A hollow spindle turns either a clamping table or a gun arm in a wet paint booth, and 300 are needed a year. Downward from the face that carries the table or arm, a 35 mm lip seal runs at 2.5 to 9.5 mm, 25 x 52 x 15 mm bearings sit at 18 to 33 and 70 to 85 mm, a 25 mm bore pulley with a set screw is centred at 99.5 mm, and an M25 x 1.5 nut follows from 109 to 116 mm. The table has a 20 mm centring hole 6 mm deep, four M4 screws on a 27 mm circle and a 3 mm dowel on the same circle; a 13 mm hose sleeve passes through, or else an M16 x 1.5 union enters below and a 15.95 mm sealed spigot above, and the loads are 7.6 N m of torque and 19 N m of tilt.

Everything on this part but the five holes in its face and the flat is concentric, so I turn it from bar, with both bearing seats and the seal's land in one chucking, then drill those holes and mill the flat. 303 cuts well and stands the wet.

The bore is 14.5 mm, which passes the sleeve and is the drill size for the M16 thread. At the top it opens to 16 mm for the sealed spigot. Both seats are 25.01 mm for a light press fit. Between them the shaft is relieved to 24.8 mm, and the tail is 24.97 mm, so each bearing is forced only over the seats.

A 31 mm shoulder stops the upper bearing. Above it the 35 mm land runs in the seal and gives room for the M4 threads. A 19.97 mm pilot, 5.5 mm high, centres the table. A flat at the pulley takes its set screw.

The tilt of 19 N m stresses the tube by 19,000 / 1,320 = 14 MPa.

CAD program (CadQuery, mm):

```python
"""Spindle. z points toward the table or gun arm, and the face that carries it is at z = 48.
Its bearings are pressed on at the bench; the lip seal in its holder, then the table or gun arm, go on over its head afterward."""

import cadquery as cq

BEARING_BORE = 25
BEARING_W = 15
BEARING_PITCH = 52
HOUSING_LOW = -40
HOUSING_HIGH = 43
HOUSING_LIP = 3
BEARING_LOW = HOUSING_LOW + HOUSING_LIP
SHOULDER_Z = BEARING_LOW + BEARING_PITCH + BEARING_W
COLLAR_T = 4
SEAL_D = 35
HUB_Z = HOUSING_HIGH + COLLAR_T + 1
HUB_PCD = 27
HUB_THREAD = 11
PILOT_D = 20
PILOT_H = 5.5
DOWEL_D = 3
DOWEL_IN = 5.5
SPINDLE_END, SPINDLE_BORE, SHOULDER_D, SOCKET_D, SOCKET_DEPTH = -71, 14.5, 31, 16, 11
SPINDLE_SEAT, SPINDLE_WAIST, SPINDLE_NOSE, SPINDLE_PILOT = BEARING_BORE + 0.01, BEARING_BORE - 0.2, BEARING_BORE - 0.03, PILOT_D - 0.03
UNION_THREAD = 16
UNION_THREAD_DEPTH = 14
FLAT_AT, FLAT_W = 11.5, 10
BELT_Z = -51.5
PITCH = {3: 0.5, 4: 0.7, 5: 0.8, 6: 1, 8: 1.25, 12: 1.75}
TAP_DRILL = {3: 2.5, 4: 3.3, 5: 4.2, 6: 5, 8: 6.8, 12: 10.2}
LEAD_IN = 0.5


def blind_threads(pcd, z, d, depth, start=45):
    """Four tapped holes on a circle, going down from z, each with its tap drill running on below the thread."""
    places = cq.Workplane("XY", origin=(0, 0, z)).polarArray(pcd / 2, start, 360, 4)
    threads = places.circle(d / 2).extrude(-depth)
    drills = places.circle(TAP_DRILL[d] / 2).extrude(-(depth + 3 * PITCH[d]))
    return threads.union(drills)


def turned(profile):
    """A profile of (diameter, z), revolved about z."""
    return cq.Workplane("XZ").polyline([(d / 2, z) for d, z in profile]).close().revolve(360, (0, 0, 0), (0, 1, 0))


SPINDLE_TOP, WAIST_FROM, WAIST_TO = HUB_Z + PILOT_H, BEARING_LOW + BEARING_W + 2, BEARING_LOW + BEARING_PITCH - 2
SPINDLE_TAIL = [(SPINDLE_NOSE - 2, SPINDLE_END), (SPINDLE_NOSE, SPINDLE_END + 1), (SPINDLE_NOSE, BEARING_LOW - 1), (SPINDLE_SEAT, BEARING_LOW)]
SPINDLE_RELIEF = [(SPINDLE_SEAT, WAIST_FROM), (SPINDLE_WAIST, WAIST_FROM + 2), (SPINDLE_WAIST, WAIST_TO - 2), (SPINDLE_SEAT, WAIST_TO)]
SPINDLE_HEAD = [(SPINDLE_SEAT, SHOULDER_Z), (SHOULDER_D, SHOULDER_Z), (SHOULDER_D, SHOULDER_Z + 1), (SEAL_D, SHOULDER_Z + 1), (SEAL_D, HUB_Z - 3 * LEAD_IN)]
SPINDLE_FACE = [(SEAL_D - 2 * LEAD_IN, HUB_Z), (SPINDLE_PILOT, HUB_Z), (SPINDLE_PILOT, SPINDLE_TOP - LEAD_IN), (SPINDLE_PILOT - 2 * LEAD_IN, SPINDLE_TOP)]
SPINDLE_SOCKET = [(SOCKET_D + LEAD_IN, SPINDLE_TOP), (SOCKET_D, SPINDLE_TOP - 2 * LEAD_IN), (SOCKET_D, SPINDLE_TOP - SOCKET_DEPTH),
    (SPINDLE_BORE, SPINDLE_TOP - SOCKET_DEPTH)]

part = turned([(SPINDLE_BORE, SPINDLE_END), *SPINDLE_TAIL, *SPINDLE_RELIEF, *SPINDLE_HEAD, *SPINDLE_FACE, *SPINDLE_SOCKET])

union_thread = cq.Workplane("XY", origin=(0, 0, SPINDLE_END)).circle(UNION_THREAD / 2).extrude(UNION_THREAD_DEPTH)
dowel = cq.Workplane("XY", origin=(HUB_PCD / 2, 0, HUB_Z)).circle(DOWEL_D / 2).extrude(-(DOWEL_IN + 2))
flat = (
    cq.Workplane("XY")
    .box(BEARING_BORE - FLAT_AT, 2 * BEARING_BORE, FLAT_W, centered=(False, True, True))
    .translate((FLAT_AT, 0, BELT_Z))
)

result = (
    part.cut(union_thread)
    .cut(blind_threads(HUB_PCD, HUB_Z, 4, HUB_THREAD))
    .cut(dowel)
    .cut(flat)
)
```
